When a robot arm is exchanged, the new one must land where the old one stood. Three of these stops on the pedestal's top plate find its place: two along one side of the robot's base and one on the next side.

- The base has milled upright faces 301 mm from the robot's axis, which butt against the stops.
- Over each stop the base has a recess 86 mm long and 23 mm high above the plate, milled with 11 mm radii in its corners. Higher up, the base's cast edge overhangs the butting face by up to 3.3 mm.
- The top plate is steel, 33 mm thick, and can be tapped.
- In service the base's own bolts carry all loads. The stops feel only nudges from an arm of about 1,100 kg hanging on a crane.
- Quantity: 3,600 a year.

All this part needs is one straight, hard-wearing face at the right place, so bright flat bar does it: 25 by 20 mm, sawn to 60. The drawn flank is flat enough to butt against and needs no milling. The bar is mild steel, blackened against rust.

At 20 mm high it stays 3 mm under the recess's roof, and at 60 long it ends 2 mm short of the rounded corners on each side. Two M10 screws, 32 mm apart, keep it from turning when the base bumps it. They stand on the bar's middle line, 12.5 mm behind the butting face. A 16 mm head then ends 4.5 mm from that face, or 4 mm when the play in the holes is used up, which leaves 0.7 mm to the overhanging edge. That is too little: the edge is cast, and on a base of this size it can stand out a millimetre or two further. It then meets the heads before the base meets the stops, and the arm lands short of its place. So the block as drawn falls short, and its screw heads must be sunk: counterbores 18 mm wide and 11 mm deep take them in below the recess's roof and leave 9 mm of steel under them.

The holes are 11 mm, which leaves half a millimetre each way to set the block true before the screws are tightened.

The part in build123d (millimetres):

```python
"""Locating block. The origin is the middle of its underside, which lies on the top plate; the long side at y = 12.5 butts against the base, 301 from the robot's axis."""

import math
from typing import NamedTuple
from build123d import *

STOCK = 3  # on cast faces that are machined
LEAD_IN = 0.8  # chamfer of milled bores and spigots
PITCH = {3: 0.5, 4: 0.7, 5: 0.8, 6: 1, 8: 1.25, 10: 1.5, 12: 1.75, 16: 2, 20: 2.5, 24: 3}
CLEAR = {3: 3.4, 4: 4.5, 5: 5.5, 6: 6.6, 8: 9, 10: 11, 12: 13.5, 16: 17.5, 20: 24}
LOCATOR = (60, 25, 20)
LOCATOR_PITCH = 32
ON_FLOOR = (Align.CENTER, Align.CENTER, Align.MIN)


def polar(radius, angle):
    return radius * math.cos(math.radians(angle)), radius * math.sin(math.radians(angle))


def circle_of(diameter, count, start=0.0):
    return [polar(diameter / 2, start + 360 * k / count) for k in range(count)]


def corners_of(x, y):
    return [(x, y), (-x, y), (-x, -y), (x, -y)]


def outline(corners, plane=Plane.XY):
    """A sketch through corners (x, y) or (x, y, radius)."""
    with BuildSketch(plane) as sketch:
        Polygon(*[corner[:2] for corner in corners], align=None)
        for x, y, radius in (corner for corner in corners if len(corner) == 3):
            fillet(sketch.vertices().sort_by_distance((x, y, 0))[0], radius)
    return sketch.sketch


def oblong(width, height, radius, x=0.0, y=0.0):
    return [(x + u, y + v, radius) for u, v in corners_of(width / 2, height / 2)]


def slab(corners, z0, z1, plane=Plane.XY, edge=0.0, taper=0.0):
    """An outline extruded from z0 to z1 of a plane, with both rims rounded by edge."""
    with BuildPart() as part:
        extrude(outline(corners, Plane.XY.offset(z0)), z1 - z0, taper=taper)
        if edge:
            rims = part.edges().group_by(Axis.Z)
            fillet(rims[0] + rims[-1], edge)
    return plane.location * part.part


def revolved(profile, plane=Plane.XY):
    """A profile of (radius, z) corners revolved about a plane's normal."""
    with BuildPart() as part:
        revolve(outline(profile, Plane.XZ), Axis.Z)
    return plane.location * part.part


def ring(outer, inner, z0, z1, plane=Plane.XY, at=(0, 0)):
    return plane.location * Pos(*at) * revolved([(inner / 2, z0), (outer / 2, z0), (outer / 2, z1), (inner / 2, z1)])


def cut(*solids):
    add(list(solids), mode=Mode.SUBTRACT)


class Seat(NamedTuple):
    """A round face or bore: all metal within d is cut away from the plane up to height, but for a spigot."""
    name: str
    plane: Plane
    d: float
    height: float = STOCK + 1
    cored: float = 0  # open in the blank
    spigot: float = 0
    mouth: float = 0  # height of the lead-in, on the spigot if there is one


class Pad(NamedTuple):
    """A rectangular face or pocket, from the plane up to height."""
    name: str
    plane: Plane
    size: tuple
    height: float = STOCK + 1
    corner: float = 11


class Groove(NamedTuple):
    """A circlip's groove in a bore, from the plane up to height."""
    name: str
    plane: Plane
    d: float
    height: float
    bore: float


class Holes(NamedTuple):
    """Holes from the plane down to depth; a counterbore (diameter, height) stands above the plane."""
    name: str
    plane: Plane
    points: list
    d: float
    depth: float
    kind: str = "drill"  # or tap, ream
    through: bool = False
    counterbore: tuple = ()


def clearance(name, plane, points, screw, depth, counterbore=()):
    return Holes(name, plane, points, CLEAR[screw], depth, through=True, counterbore=counterbore)


def pilot_hole(holes):
    """Diameter and full depth of the drill that opens these holes."""
    less, more = {"drill": (0, 0), "ream": (0.2, 0), "tap": (PITCH.get(holes.d, 0), 3 * PITCH.get(holes.d, 0))}[holes.kind]
    return holes.d - less, holes.depth + (0 if holes.through else more)


def hole_profile(holes):
    drill, deep = pilot_hole(holes)
    r, (wide, high) = holes.d / 2, holes.counterbore or (holes.d, 0)
    mouth = [(0, high), (wide / 2, high), (wide / 2, 0), (r, 0)] if high else [(0, 0), (r, 0)]
    if holes.through:
        return [*mouth, (r, -deep), (0, -deep)]
    run_on = [(drill / 2, -holes.depth), (drill / 2, -deep)] if deep > holes.depth else []
    return [*mouth, (r, -holes.depth), *run_on, (0, -deep - 0.3 * drill)]


def seat_profile(seat):
    r, inner, top, mouth = seat.d / 2, seat.spigot / 2, seat.height, seat.mouth
    if mouth and inner:
        return [(inner, 0), (r, 0), (r, top), (inner - LEAD_IN, top), (inner - LEAD_IN, mouth), (inner, mouth - LEAD_IN)]
    if mouth:
        return [(0, 0), (r, 0), (r, mouth - LEAD_IN), (r + LEAD_IN, mouth), (0, mouth)]
    return [(inner, 0), (r, 0), (r, top), (inner, top)]


def machine(features):
    """Cuts the features from the part being built: faces and bores first, then the holes."""
    faces, holes = [], []
    for feature in features:
        if isinstance(feature, Seat):
            faces.append(revolved(seat_profile(feature), feature.plane))
        elif isinstance(feature, Groove):
            faces.append(ring(feature.d, 0, 0, feature.height, feature.plane))
        elif isinstance(feature, Pad):
            faces.append(slab(oblong(*feature.size, feature.corner), 0, feature.height, feature.plane))
        else:
            hole = revolved(hole_profile(feature))
            holes += [feature.plane.location * Pos(*point) * hole for point in feature.points]
    for solids in filter(None, (faces, holes)):
        cut(*solids)


LOCATOR_HOLES = clearance("screws", Plane.XY.offset(LOCATOR[2]), circle_of(LOCATOR_PITCH, 2), 10, LOCATOR[2])

with BuildPart() as block:
    Box(*LOCATOR, align=ON_FLOOR)
    machine([LOCATOR_HOLES])

result = block.part
```
